The pedestal of a take-out robot leans out under a long beam. Its two side plates need a cross plate along the leaning edge, to make the pedestal a closed box.

Datum: the upper face of the foot plate, at the foot's middle. The side plates stand parallel, with inner faces 130.9 mm apart. The web starts on the foot 135 mm out from the datum and rises outward at 43 degrees. The underside of the pedestal's top plate is 287 mm above the foot. The sides' own leaning edges run parallel to the web, 25 mm outside it.

When the carriage runs into its far stop, the web may see 15 kN of compression along its length if the sides give no help. Indoor use, painted. We need 300 a year.

The web has to fill a slanted gap between four plates that are all welded steel, so it is S235 too, laser-cut as a plain rectangle and welded in.

Width is the full 130.9 mm between the sides. Length is 413 mm: at 43 degrees it rises 281.7 mm, and the plate's thickness adds 4.6 mm, so the upper corner stops 0.6 mm short of the top plate. The ends stay square, which saves bevelling and leaves narrow wedge-shaped gaps.

Thickness is 6.35 mm. At 15 kN the stress is only 15,000 / (131 x 6.35) = 18 MPa, so buckling decides. Taken as a free strut with pinned ends, this plate holds about 34 kN, while a 4 mm plate would hold 8.5 kN and depend on its side welds. There are no windows.

The part in build123d (millimetres):

```python
"""Sloped web, drawn flat: x runs up the slope from the edge that stands on the foot, y = 0 is midway between the sides, and z = 0 is the outer face."""

from functools import cache
from build123d import *

def both(half, middle=0):
    return (middle - half, middle + half)


SIDE_Y = 75
SIDE_T = 9.53
WEB_T = 6.35
BETWEEN_SIDES = both(SIDE_Y - SIDE_T)
SLOPED_WEB = (135, 43, 413)


def outline(*loops):
    """A sketch from corners (a, b) or (a, b, radius); further loops are holes."""
    faces = []
    for loop in loops:
        with BuildSketch() as sketch:
            Polygon(*[p[:2] for p in loop], align=None)
            for a, b, radius in (p for p in loop if len(p) == 3):
                fillet(sketch.vertices().sort_by_distance((a, b, 0))[0], radius)
        faces.append(sketch.sketch)
    return faces[0] - faces[1:] if faces[1:] else faces[0]


def oblong(a, b, radius=0):
    """The corners of a rectangle over two spans."""
    return [(p, q, radius)[:3 if radius else 2] for p, q in ((a[0], b[0]), (a[1], b[0]), (a[1], b[1]), (a[0], b[1]))]


def section_plane(axis, span):
    """Sketches across x read (y, z), across y (x, z), across z (x, y)."""
    return {"x": Plane.YZ.offset(min(span)), "y": Plane.XZ.offset(-max(span)), "z": Plane.XY.offset(min(span))}[axis]


def prism(axis, sketch, span, mode=Mode.ADD):
    plane = section_plane(axis, span)
    extrude(plane * (outline(sketch) if isinstance(sketch, list) else sketch), abs(span[1] - span[0]), dir=plane.z_dir, mode=mode)


def pedestal_web(length, *windows):
    with BuildPart() as part:
        prism("z", outline(oblong((0, length), BETWEEN_SIDES), *windows), (0, WEB_T))
    return part.part


@cache
def make_sloped_web():
    return pedestal_web(SLOPED_WEB[2])


result = make_sloped_web()
```
